Design the outer ear of the fork in which a robot's rear swing arm pivots. Taking the pivot axis as datum, the ear joins the rear face of a 30 mm square cross tube that lies 25 mm ahead and is centred at the same height; the tube's corners have a 3 mm radius. A 13.94 mm pivot tube must slide in through the ear and be held square to it, in line with a second ear 90 mm further in. In a hard bump the fork carries 0.8 kN across the axis, shared by both ears. Cornering can press 589 N along the axis on this ear alone. Spray and grit reach it. Sixty are needed a year.

The sideways push sets the thickness. At the weld it bends the ear with 589 × 25 = 14.7 N·m. A root 24 mm high and 6 mm thick has 144 mm³, which gives 102 MPa; 4 mm would give 230 MPa, close to the yield of S235.

The root is 24 mm high because that is the flat of the tube's face between its corner radii, so the weld lies on flat metal. From there the outline widens a little towards the pivot and ends in two 14 mm radii. At least 7.8 mm of steel remains round the hole.

It is cut flat by laser and welded on. The 14 mm hole is reamed to size only after welding, in line with the other ear, because welding would pull a finished hole out of line.

The model, in CadQuery:

```python
"""Outer pivot lug."""

import cadquery as cq

TUBE = 30
PLATE = 6
POST_Y = (-135, 110)
BUSH = (14, 16, 12, 22, 1)
SWING = (150, 165)

NEAR_EAR = BUSH[0]
ear = NEAR_EAR

back, half = POST_Y[1] + TUBE / 2 - SWING[0], 12

result = (
    cq.Workplane("XY")
    .polyline([(back, -half), (17, -17), (17, 17), (back, half)])
    .close()
    .extrude(PLATE)
    .edges("|Z")
    .edges(">X")
    .fillet(14)
    .faces(">Z")
    .workplane(origin=(0, 0, 0))
    .hole(ear)
)
```
